Where a quadcopter's arm enters its shell, rain must be kept out. The shell's cover comes down over the arm, so its wall has an open notch there, and this part closes the notch from inside.

- Arm: 12 mm wide, 3 mm high. Three leads of 1.6 mm lie side by side on its top.
- Notch: 13.5 mm wide at the bottom and 12.9 mm at the arm's top. Over the leads it reaches 5.1 mm above the arm's underside. Its bottom is 2.5 mm below that underside; there the lower shell's lip stands behind it and closes it, up to the arm.
- The wall is curved and leans, so over the part's area its distance from an upright face square across the arm varies by about 1.9 mm. A face whose top leans inward by 4°, and which is turned by 3° to follow the curve, keeps its distance within about 0.6 mm.
- The arm rises about 0.25 mm at full thrust.
- The part stays on the arm when the cover is lifted off, and must not need the leads to be unplugged.

Make 8,000 a year.

The gap is uneven and the arm moves, so the seal has to be soft. I use closed-cell foam, 3 mm thick, and set it along the wall, its top leaned inward by 4° and its face turned by 3°. The wall then squeezes it by 0.5 to 1.1 mm, which it can give. Set upright and square to the arm, it would have to give up to 2.4 mm to be squeezed by 0.5 mm everywhere, which is too much. It is a flat shape, cut on a steel-rule die and stuck to the arm.

It is a saddle, open below, so it drops over the arm and the leads after they are laid. The lower opening is 12 by 3 mm, the arm's own section. Above it a slot 5.0 mm wide and 1.7 mm high takes the three leads, which measure 4.8 by 1.6 mm.

Round these openings I leave a 3 mm rim. The outside is then 18 mm wide and 7.7 mm high, and it laps the notch by at least 2.2 mm at each side and 2.6 mm above. The upper corners are rounded by 2 mm.

The part in FreeCAD (millimetres):

```python
"""Arm seal. A foam saddle over an arm and its leads, just inside the cover's wall.

Drawn flat, as it is cut: y points up from the arm's underside, and z outward along the arm.
"""

import FreeCAD as App
import Part
from FreeCAD import Vector

ARM_T = 3
ARM_W = 12
WIRE_D = 1.6
SEAL_T = 3
SEAL_RIM = 3

width = ARM_W + 2 * SEAL_RIM
height = ARM_T + WIRE_D + 0.1 + SEAL_RIM
seal = Part.makeBox(width, height, SEAL_T, Vector(-width / 2, 0, 0))
top_corners = [e for e in seal.Edges
               if e.BoundBox.ZLength > SEAL_T / 2 and e.CenterOfMass.y > height / 2]
seal = seal.makeFillet(2, top_corners)

arm = Part.makeBox(ARM_W, ARM_T, SEAL_T, Vector(-ARM_W / 2, 0, 0))
wires_w = 3 * WIRE_D + 0.2
wires = Part.makeBox(wires_w, ARM_T + WIRE_D + 0.1, SEAL_T, Vector(-wires_w / 2, 0, 0))
seal = seal.cut(arm).cut(wires).removeSplitter()

result = seal
Part.show(result)
```
